We need the door for an outdoor electronics box, 25 a year. The box is 168 wide and 212 high outside; take the centre of its open rim as datum.

A bought continuous hinge, 198 long with 4 mm knuckles and 1 mm leaves, runs up the left wall. Its pin lies 2 mm outside that wall and 32.5 mm behind the rim. At mid-height on the right, a lug with an M4 thread stands 13.5 mm outside the wall, its seat 33.5 mm behind the rim. The door must land there when 6 mm foam on its inside is squeezed to 4 mm against the rim.

A clear pane, 142 x 190 x 3, is glued inside so the boards can be seen. The door opens 134 degrees. Expect rain, dust and strong sun.

The door has to keep rain off the rim, carry the hinge and stop on the lug. I make it as a shallow tray of 1.5 mm steel, laser-cut and folded, with welded corners and paint.

The skirt is 36 mm deep. It laps the box by 30.5 mm and ends just ahead of the hinge's knuckles; the leaf runs forward from the pin and is spot-welded inside it. The knuckles need 4 mm between box and skirt at the sides; above and below, 2 mm is enough. That makes the door 179 x 219 outside.

The window opening is 128 x 176, which leaves the pane a 7 mm glued lap all round.

A tab 24 mm wide is folded outward from the right skirt. Its back lies 39 mm behind the door's face, so when it meets the lug the foam is 4 mm thick. Its hole is 5.5 mm for the M4 screw, to allow for the play of the hinge and the folds.

CAD program (CadQuery, mm):

```python
"""Control lid."""

import cadquery as cq

BOX_T = 1.5
CONTROL_BOX = (168, 212, 151)
CONTROL_SKIRT = 36
DOOR_PLAY = (4, 2)                              # a side: the skirt swings clear of the box's edge
LATCH_TAB = (15, 24)
LATCH_OUT = 8
WINDOW = (128, 176)
CLEAR = {2: 2.4, 3: 3.4, 4: 4.5, 5: 5.5, 6: 6.6, 8: 9, 10: 11, 12: 13.5}
BASE = (True, True, False)

LATCH_X = CONTROL_BOX[0] / 2 + DOOR_PLAY[0] + BOX_T + LATCH_OUT


def folded(w, length, depth):
    """A back with a side folded up at each end of x, inside radius BOX_T."""
    outer = cq.Workplane("XY").box(w, length, depth, centered=BASE).edges("|Y and <Z").fillet(2 * BOX_T)
    inner = (
        cq.Workplane("XY", origin=(0, 0, BOX_T))
        .box(w - 2 * BOX_T, length, depth, centered=BASE)
        .edges("|Y and <Z").fillet(BOX_T)
    )
    return outer.cut(inner)


def tray(w, h, depth):
    """Four sides folded up from a back; top and floor lap over the side walls. The weld that shuts each corner and its relief isn't drawn"""
    bend = 2 * BOX_T
    sides = folded(w, h - 2 * bend, depth)
    ends = folded(h, w - 2 * bend, depth).rotate((0, 0, 0), (0, 0, 1), 90)
    side_walls = (
        cq.Workplane("XY", origin=(0, 0, bend + 1))
        .pushPoints([(s * (w - BOX_T) / 2, 0) for s in (-1, 1)])
        .rect(BOX_T, h - bend - 0.4)
        .extrude(depth - bend - 1)
    )
    laps = (
        cq.Workplane("XY", origin=(0, 0, bend + 1))
        .pushPoints([(0, s * (h - BOX_T) / 2) for s in (-1, 1)])
        .rect(w, BOX_T)
        .extrude(depth - bend - 1)
    )
    return sides.union(ends).union(side_walls).union(laps)


def lid_size(box, play):
    return box[0] + 2 * (BOX_T + play[0]), box[1] + 2 * (BOX_T + play[1])


def make_control_lid():
    """A door: the hinge is spot-welded inside one skirt, and the other has a tab for the latch screw.
    The middle of its outer face is the origin, 5.5 mm ahead of the box's rim when shut; z runs back toward the box, x toward the latch and y down."""
    w, h = lid_size(CONTROL_BOX, DOOR_PLAY)
    edge = CONTROL_SKIRT + BOX_T
    window = cq.Workplane("XY").rect(*WINDOW).extrude(BOX_T).edges("|Z").fillet(5)
    tab = (
        cq.Workplane("XZ")
        .moveTo(w / 2, CONTROL_SKIRT / 2)
        .lineTo(w / 2, edge - BOX_T)
        .tangentArcPoint((BOX_T, BOX_T))
        .lineTo(w / 2 + LATCH_TAB[0], edge)
        .lineTo(w / 2 + LATCH_TAB[0], edge + BOX_T)
        .lineTo(w / 2 + BOX_T, edge + BOX_T)
        .tangentArcPoint((-2 * BOX_T, -2 * BOX_T))
        .lineTo(w / 2 - BOX_T, CONTROL_SKIRT / 2)
        .close()
        .extrude(LATCH_TAB[1] / 2, both=True)
        .edges("|Z and >X").fillet(4)
    )
    latch_hole = cq.Workplane("XY", origin=(LATCH_X, 0, edge)).circle(CLEAR[5] / 2).extrude(BOX_T)
    return tray(w, h, CONTROL_SKIRT).cut(window).union(tab).cut(latch_hole)


result = make_control_lid()
```
